Behind a roll loader, each slide bed ends on two short upright stubs. They need a connection near the floor so that the bed keeps its width.

- The stubs are mild steel square tube, 75 x 75 x 5 mm. Their facing sides are 200 mm apart.
- Datum: the stubs' lower ends. The connection belongs in the lowest 75 mm; the bed rails begin 140 mm up.
- One stub is pulled sideways by the neighbouring bed, the other is anchored. Up to 6.1 kN must pass between them, in either direction.
- It becomes part of a welded, painted base and is never removed.
- Indoor clean room; no pockets that collect dirt.
- 40 a year.

The job is a straight strut between two flat faces, so a plain length of square tube does it. I use the stubs' own section, 75 x 75 x 5 mm in S235. It then comes flush with the stubs, and a weld all round, which fills the gaps at their rounded corners, closes the inside against dirt.

The cut length is the gap, 200 mm. The section has about 1,370 mm² of steel, so 6.1 kN gives 4.5 MPa. A much smaller tube would carry that, but it would add another stock size to the base and hold the stubs less firmly against twisting.

Two square saw cuts make the part. It has no holes, because nothing else fastens to it.

The part in CadQuery (millimetres):

```python
"""Rear tie, drawn on end: z runs along the tube from one stub's face to the other's.

In place it lies level, with its axis 37.5 mm above the stubs' lower ends.
"""

import cadquery as cq


def pair(half, middle=0):
    return (middle - half, middle + half)


TUBE, TUBE_WALL, TUBE_R = 75, 5, 6
SLIDE_X = 805
BED_X = pair(137.5, SLIDE_X)


def rounded_bar(side, r, length):
    return cq.Workplane("XY").rect(side, side).extrude(length).edges("|Z").fillet(r)


def box_tube(length, side=TUBE, wall=TUBE_WALL, r=TUBE_R):
    bore = rounded_bar(side - 2 * wall, r - wall, length)
    return rounded_bar(side, r, length).cut(bore)


result = box_tube(BED_X[1] - BED_X[0] - TUBE)
```
